When an underwater drone is stuck, its crew hauls on the tether until something gives. That must be the tether, at 981 N. Two of these pieces, one each side of the tether socket, lead the pull from the socket to the frame.

Measure from the fore screw, on the seat: x inboard, y aft, z up, in mm.

- Frame: M3 screws at (0, 0) and (0, 23), on a level seat.
- Socket: axis fore and aft at x 17.85, z 2.2; body 18 across. Its groove is 4.4 wide, centred at y 45.5, with upright flats 12 apart.
- Hull boss: upright, 9.5 across, at (−4.2, 38.5). Keep clear of it.

Each side takes half the load, aft. The piece sits in sea water. Yearly need: 6,000, left and right together.

The pull lies in one plane, level with the seat, so a flat plate does the job. Turned over, it serves the other side. I laser-cut it from 4 mm 5052-H32 and drill two 3.3 mm holes.

The arm has to pass between the socket's body and the hull boss, which leaves about 8.2 mm. I make it 7 mm wide. At its end a nose 4.2 mm wide reaches into the groove, with 0.1 mm of play at each side and at the flat.

The socket's shoulder bears on the nose 5.4 mm beside the middle of the arm. With 490 N that gives 490 / 28 = 18 MPa of tension and 490 × 5.4 / 32.7 = 81 MPa of bending, together about half the yield. The nose itself bends at 490 × 1.9 / 11.8 = 79 MPa. Toward the screws the plate widens, because the lever grows there and a hole weakens it.

The model, in build123d:

```python
"""Tether hook, as it lies on the left side.

The origin is the brief's, but x runs outboard here: the brief's x changes its sign.
The brief's frame is a rear thruster's bracket on its beam; the screws' places are worked out from that thruster's.
"""

import math
from build123d import *

CLEAR = 3.3
TETHER_Y = 359
CANT, ROOT_LEAN = 30, 32  # the middle ducts' roots lean inward from straight down
FRONT_AT, MIDDLE_AT, REAR_AT = (125, 126, 16.7), (111, 227, 44.2), (90, 325, -14)
PAD_X = 44
SHEET = 4
BEND_R = 5
ROW_PITCH = 12
EDGE = 5
TOE = 2
BEAM_W = 38
BRACKETS = {"front": (BEAM_W, 23, 9.5, 90 + CANT, 14), "rear": (BEAM_W, 23, 9.5, 90 - CANT, 9.5), "middle": (27, 17, 10, ROOT_LEAN, 8.5)}
TETHER_D, TETHER_FLATS, TETHER_GROOVE, HOOK_ARM = 18, 12, 4.4, 7  # two hooks lead the tether's pull into the rear beam
SIDES = (1, -1)


def sin(a):
    return math.sin(math.radians(a))


def cos(a):
    return math.cos(math.radians(a))


def thruster_frame(station, side):
    (x, y, z), axis, out = {"front": (FRONT_AT, (-sin(CANT), 0, cos(CANT)), (cos(CANT), 0, sin(CANT))),
                            "middle": (MIDDLE_AT, (0, 1, 0), (sin(ROOT_LEAN), 0, cos(ROOT_LEAN))),
                            "rear": (REAR_AT, (sin(CANT), 0, cos(CANT)), (cos(CANT), 0, -sin(CANT)))}[station]
    return Location(Plane((side * x, y, z), (side * out[0], *out[1:]), (side * axis[0], *axis[1:])))


def bracket_frame(station, side):
    """On the duct's pad: z away from the duct, x toward the bend."""
    toward = (0, -side, 0) if station == "middle" else (0, 0, -1)
    return thruster_frame(station, side) * Location(Plane((-PAD_X, 0, 0), toward, (-1, 0, 0)))


def foot_frame(station):
    """In the bracket's frame, at the end of the bend, on the face that the foot stands on."""
    _, _, run, bend, _ = BRACKETS[station]
    return Pos(run, 0, SHEET + BEND_R) * Rot(0, -bend, 0) * Pos(0, 0, -SHEET - BEND_R)


def foot_holes(station):
    """In the bracket's frame: the outer pair, then the inner."""
    _, pitch, _, _, reach = BRACKETS[station]
    return [foot_frame(station) * Pos(x, s * pitch / 2) for x in (reach, reach + ROW_PITCH) for s in SIDES]


def foot_rows(station):
    """In the hull: x of the outer and the inner screws, y of the fore and the aft ones, z of the foot's face."""
    places = [(bracket_frame(station, 1) * hole).position for hole in foot_holes(station)]
    return (places[0].X, places[2].X), sorted(place.Y for place in places[:2]), places[0].Z


HOOK_AT = (foot_rows("rear")[0][1], foot_rows("rear")[1][0], foot_rows("rear")[2] + SHEET)  # on a rear bracket's foot, at its inner fore screw
HOOK_HOLES = [(0, 0), (0, BRACKETS["rear"][1])]


def hook_plan():
    """From the two inner screws of a rear bracket, past the shell's boss, into the tether socket's groove."""
    (x, y, _), screw = HOOK_AT, HOOK_HOLES[1][1]
    tip, arm = TETHER_FLATS / 2 + 0.1 - x, TETHER_D / 2 + 0.4 - x
    fore, back = (TETHER_Y - y + s * (TETHER_GROOVE / 2 - 0.1) for s in (-1, 1))
    with BuildSketch() as plan:
        Polygon((-EDGE, -EDGE), (EDGE, -EDGE), (EDGE, screw + EDGE), (arm + HOOK_ARM, screw + 2 * EDGE), (arm + HOOK_ARM, back), (tip, back), (tip, fore), (arm, fore),
                (arm, screw + EDGE), (-EDGE, screw - EDGE), align=None)
        fillet(plan.vertices().filter_by(lambda corner: corner.Y < fore - 1), TOE)
        fillet(plan.vertices().filter_by(lambda corner: corner.Y > fore - 1), 0.4)
    return plan.face()


with BuildPart() as hook:
    extrude(hook_plan(), SHEET, dir=(0, 0, 1))
    with Locations([(*at, SHEET) for at in HOOK_HOLES]):
        Hole(CLEAR / 2)

result = hook.part
```
